People should be able to look into an outdoor robot's electronics box without opening it. This pane covers one window from the inside of a flat aluminium wall. Coordinates are in mm from the wall's middle and the box's underside.

- Window corners: (347, 53), (347, 188), (188, 78), (188, 53).
- 4 mm rivets at (250, 140), (172, 90), (174, 48) and (322, 194).
- Nuts 11 mm across stand on the wall at (363, 58), (363, 184), (217, 32) and (261, 32).
- The next pane's edge runs from (84, 48) to (242, 157), then straight up.
- Keep out dust and spray, and dull the sun's glare. The wall may warm by 60 °C.
- The same shape must serve left and right.
- 20 a year.

Tinted PET, 3 mm thick, is tough enough to rivet and cuts cleanly on a laser. The outline follows the window with an overlap for sealant: 8 mm at the upright side, 13 mm below and about 30 mm along the slope, where two of the rivets sit.

The upright edge at 355 and the lower edge at 40 each pass the nuts by 2.5 mm. The slope runs parallel to the next pane, about 4.5 mm away.

PET grows more than aluminium. Over the 208 mm between the farthest rivets, 60 °C makes a difference of about 0.5 mm. The holes are therefore 5 mm for 4 mm rivets, and the sealant bed closes the play. All corners have a 4 mm radius, so no sharp point starts a crack. The pane is flat and plain on both faces, so turning it over gives the other hand.

CAD program (build123d, mm):

```python
"""Corner pane."""

from math import acos, sin, tan
from build123d import *

PANE_T = 3
PANE_HOLE = 5
CORNER_PANE = [(355, 40, 4), (355, 204, 4), (318, 204, 4), (160, 95, 4), (160, 40, 4)]
CORNER_RIVETS = [(250, 140), (172, 90), (174, 48), (322, 194)]


def rounded(corners):
    """A face through corners (u, v) or (u, v, radius)."""
    ends = []
    for before, here, after in zip([corners[-1], *corners], corners, [*corners[1:], corners[0]]):
        p, r = Vector(*here[:2]), here[2] if len(here) > 2 else 0
        a, b = (Vector(*before[:2]) - p).normalized(), (Vector(*after[:2]) - p).normalized()
        half = acos(max(-1, min(1, a.dot(b)))) / 2
        ends.append((p + a * (r / tan(half)), p + (a + b).normalized() * (r / sin(half) - r), p + b * (r / tan(half))) if r else (p,))
    edges = [Edge.make_three_point_arc(*e) for e in ends if len(e) > 1]
    edges += [Edge.make_line(a[-1], b[0]) for a, b in zip(ends, [*ends[1:], ends[0]]) if (a[-1] - b[0]).length > 1e-6]
    face = Face(Wire(edges))
    return face if face.normal_at().Z > 0 else -face


def holes(d, points, plane=Plane.XY, depth=2000, both=True):
    """Drills the part in hand: right through, or to a depth along the plane's normal."""
    with BuildSketch(plane) as bores:
        with Locations(*points):
            Circle(d / 2)
    extrude(bores.sketch, depth, both=both, mode=Mode.SUBTRACT)


def flat(face, thickness, *drillings):
    """A plate of that outline, with holes as (diameter, points)."""
    with BuildPart() as plate:
        extrude(face, thickness)
        for d, points in drillings:
            holes(d, points)
    return plate.part


result = flat(rounded(CORNER_PANE), PANE_T, (PANE_HOLE, CORNER_RIVETS))
```
